- Outer side plate of the beam that carries a small tracked mower's wheels. It holds the outer ends of the wheel bolts. A deeper plate on the inboard side takes the beam's bending.
- Datum: rear wheel axle; "ahead" and "above" follow the beam.
- Rear M16 bolt at 0. Bogie's M16 pivot bolt 310 mm ahead, 8 mm above.
- Front wheel's M16 bolt slides from 546 to 586 mm ahead, and back to 530 mm while the track is fitted.
- A 4 mm top plate lies on this plate's upper edge, 22 mm above.
- Two 25 mm roller collars cross the plate's plane. They swing at 83 mm radius round the bogie pivot, and this plate must stop them at ±10°. There their centres lie 227 mm ahead, 6 mm above, and 393 mm ahead, level.
- The track's inner face passes 44 mm below and behind the datum.
- Load at the bogie pivot: 1.1 kN, bumps included.
- Mud and water. 600 a year.

The plate only has to hold bolts and stop the bogie, so a flat piece of 4 mm mild steel is enough. It is laser-cut, welded into the beam and powder coated with it.

It is 619 mm long and 44 mm high, with fully rounded ends. Plain 16.5 mm holes take the rear and bogie bolts. The front bolt gets a 73 mm slot, whose front end stops it at 586 mm. The rest of the slot lets the wheel come back for fitting the track.

Two notches open downward for the roller collars. Their tops are the ±10° stops, with 12 mm corner radii close to the collar's own. Only 3.5 mm of plate is left above the rear notch and 9.7 mm above the front one. That is acceptable because the inboard plate carries the bending. An 8 mm square hole sits 477 mm ahead.

The model, in CadQuery:

```python
"""Beam cheek."""

from math import asin, atan2, cos, degrees, dist, radians, sin
import cadquery as cq

PLATE = 4
CLEAR = {4: 4.5, 5: 5.5, 6: 6.6, 8: 9, 10: 11, 12: 13, 16: 16.5}  # clearance holes
TRACK_BODY = 11
TREAD_H = 12
ROLLER_R = 44
IDLER_R = 65
PIVOT = (240, TREAD_H + TRACK_BODY + ROLLER_R)
IDLER_U = -566
BOGIE_UV = (-310, 8)
TILT = degrees(asin((IDLER_R - ROLLER_R) / -IDLER_U))
BOGIE_HALF = 81
BOGIE_SWING = 10
COLLAR_D = 25
BEAM_HALF_H = 22
SLIDE, SLOT_BACK = 20, 37
CHEEK_SQUARE = (-477, -3)


def polar(r, angle, about=(0, 0)):
    return about[0] + r * cos(radians(angle)), about[1] + r * sin(radians(angle))


def heading(a, b):
    return degrees(atan2(b[1] - a[1], b[0] - a[0]))


def on_beam(u, v):
    return polar(v, 90 - TILT, polar(u, -TILT, PIVOT))


def to_beam(point):
    return polar(dist(PIVOT, point), heading(PIVOT, point) + TILT)


SIDES = (-1, 1)
BOGIE = on_beam(*BOGIE_UV)
ROLLERS = [(BOGIE[0] + k * BOGIE_HALF, PIVOT[1]) for k in SIDES]


def beam_cheek():
    back, front = IDLER_U - SLIDE - 15, 18
    cheek = (
        cq.Workplane("XY")
        .moveTo((back + front) / 2, 0)
        .slot2D(front - back, 2 * BEAM_HALF_H)
        .moveTo(IDLER_U + (SLOT_BACK - SLIDE) / 2, 0)
        .slot2D(SLOT_BACK + SLIDE + 16, CLEAR[16])
        .pushPoints([(0, 0), BOGIE_UV])
        .circle(CLEAR[16] / 2)
        .extrude(PLATE)
    )
    square = cq.Workplane("XY").moveTo(*CHEEK_SQUARE).rect(8, 8).extrude(PLATE).edges("|Z").fillet(0.5)
    cheek = cheek.cut(square)
    for side, roller in zip(SIDES, ROLLERS):  # the top of each notch is the bogie's stop
        u, v = to_beam(polar(dist(BOGIE, roller), heading(BOGIE, roller) + side * BOGIE_SWING, BOGIE))
        top, low = v + COLLAR_D / 2, -BEAM_HALF_H - 1
        notch = (
            cq.Workplane("XY")
            .polyline([(u + side * 44, low), (u + side * 12, top), (u - side * 18, top), (u - side * 24, low)])
            .close()
            .extrude(PLATE)
            .edges("|Z")
            .edges(">Y")
            .fillet(12)
        )
        cheek = cheek.cut(notch)
    return cheek


result = beam_cheek()
```
